This is the top of a nitriding furnace's lid, over insulation: nine clamps on a 392 mm radius pull 22 kN through forks at its 710 mm rim, against a seal of 334 mm radius. From the lid's axis, in mm, a 21.3 exhaust pipe passes at (137, −228), 14 tubes at (−148, −120), (230, 70), (94, 232), (−125, 217) and (157, −188), and two 17 water nipples at radius 312, 64° and 72°, where leaks must show; a G1/4 breather sits at (−30, 265) and bosses for M16 hangers are welded on top at (−295, 0) and (30, ±152). A fan's 100 mm neck hangs through the middle in a sleeve of 101 bore, its 14 mm flange held by six M10 x 30 bolts on radius 98 and sealed gas-tight by a 4 mm O-ring on radius 62; 30 a year.

Most of what the lid carries meets in this plate, so it has to stay flat and hold its holes true. It is a 710 mm disc of 304, 25 mm thick, cut from plate, turned, then drilled. Insulation keeps it from the hot gas, so 304 will do.

The clamps pull 58 mm outside the seal. That bends the rim with 22,000 / (2π x 334) x 58 = 610 N·mm per mm, or 6 MPa in 25 mm of plate, and about twice that at the edge of the central hole.

That hole is 101 mm, for the fan's neck. The O-ring's groove round it is 3.2 mm deep, which squeezes the cord by a fifth. Outside it lie six blind M10 threads, 16.5 mm deep. Even the drill's point leaves over 3 mm of plate.

The water nipples pass through 24 mm holes without touching, so a leak at their feet comes up where it can be seen. The pipes have close holes, for welding. The exhaust's leaves 0.2 mm of play. The five for the 14 mm tubes are drilled 14.25 mm, as holes of 14 mm would leave no play and the tubes might not go in.

CAD program (OpenSCAD, mm):

```openscad
// Lid plate.

$fn = 96;

G14 = 13.157;
FLANGE_R = 355;
LID_WATER_AZ = 68;
WATER_SPREAD = 4;
TUBE_D = 14;
TUBE_HOLE = TUBE_D + 0.25;  // play, so that the tubes go in before they are welded
LID_Z = 1801;
LID_TOP = 1826;
CHANNEL_R = 300;
CHANNEL_OUT_R = 324;
LID_WATER_HOLE = 24;  // the plate passes over the nipples, and a leak would show here
BREATHER_AT = [-30, 265];  // the insulation's room under the plate is shut to the furnace's gas, and breathes to the air here
SLEEVE_BORE = 101;
EXHAUST_AT = [137, -228];
EXHAUST_HOLE = 21.5;
DRIP_AT = [-148, -120];
SAMPLE_AT = [230, 70];
LID_PROBE_AT = [94, 232];
GAUGE_AT = [-125, 217];
RELIEF_AZ = 64;
RELIEF_OFF = 45;
RELIEF_AT = EXHAUST_AT + RELIEF_OFF * [cos(RELIEF_AZ), sin(RELIEF_AZ)];
LID_SOCKETS = [LID_PROBE_AT, GAUGE_AT, RELIEF_AT];
FAN_BASE_BOLT_R = 98;
FAN_BASE_BOLTS = 6;
FAN_ORING_R = 62;
FAN_ORING_CORD = 4;
FAN_ORING_GROOVE = [FAN_ORING_R - 2.6, FAN_ORING_R + 2.6, 0.8 * FAN_ORING_CORD];  // inner radius, outer radius, depth
FAN_BASE_THREAD_L = 16.5;

h = LID_TOP - LID_Z;
eps = 0.01;

function around(r, count, start = 0) =
    [for (k = [0 : count - 1]) r * [cos(start + 360 * k / count), sin(start + 360 * k / count)]];

LID_WATER = [for (side = [-1, 1])
    around((CHANNEL_R + CHANNEL_OUT_R) / 2, 1, LID_WATER_AZ + side * WATER_SPREAD)[0]];

module bore(d, z0, z1, at = [[0, 0]]) {
    for (p = at)
        translate([p[0], p[1], z0])
            cylinder(d = d, h = z1 - z0);
}

// Drilled holes, down from z, that end in the drill's point.
module blind(d, z, depth, at) {
    for (p = at)
        translate([p[0], p[1], z])
            rotate_extrude()
                polygon([[0, -depth - 0.3 * d], [d / 2, -depth], [d / 2, eps], [0, eps]]);
}

module oring_groove(r0, r1, depth) {
    translate([0, 0, h - depth])
        rotate_extrude($fn = 192)
            translate([r0, 0])
                square([r1 - r0, depth + eps]);
}

module lid_ports(z0, z1) {
    bore(EXHAUST_HOLE, z0, z1, [EXHAUST_AT]);
    bore(TUBE_HOLE, z0, z1, concat([DRIP_AT, SAMPLE_AT], LID_SOCKETS));
}

difference() {
    cylinder(r = FLANGE_R, h = h, $fn = 360);
    bore(SLEEVE_BORE, -eps, h + eps, $fn = 192);
    oring_groove(FAN_ORING_GROOVE[0], FAN_ORING_GROOVE[1], FAN_ORING_GROOVE[2]);
    bore(10, h - FAN_BASE_THREAD_L, h + eps, around(FAN_BASE_BOLT_R, FAN_BASE_BOLTS));  // M10, blind
    blind(8.5, h, FAN_BASE_THREAD_L + 2.25, around(FAN_BASE_BOLT_R, FAN_BASE_BOLTS));
    lid_ports(-eps, h + eps);
    bore(LID_WATER_HOLE, -eps, h + eps, LID_WATER);
    bore(G14, -eps, h + eps, [BREATHER_AT]);  // G1/4 port
}
```
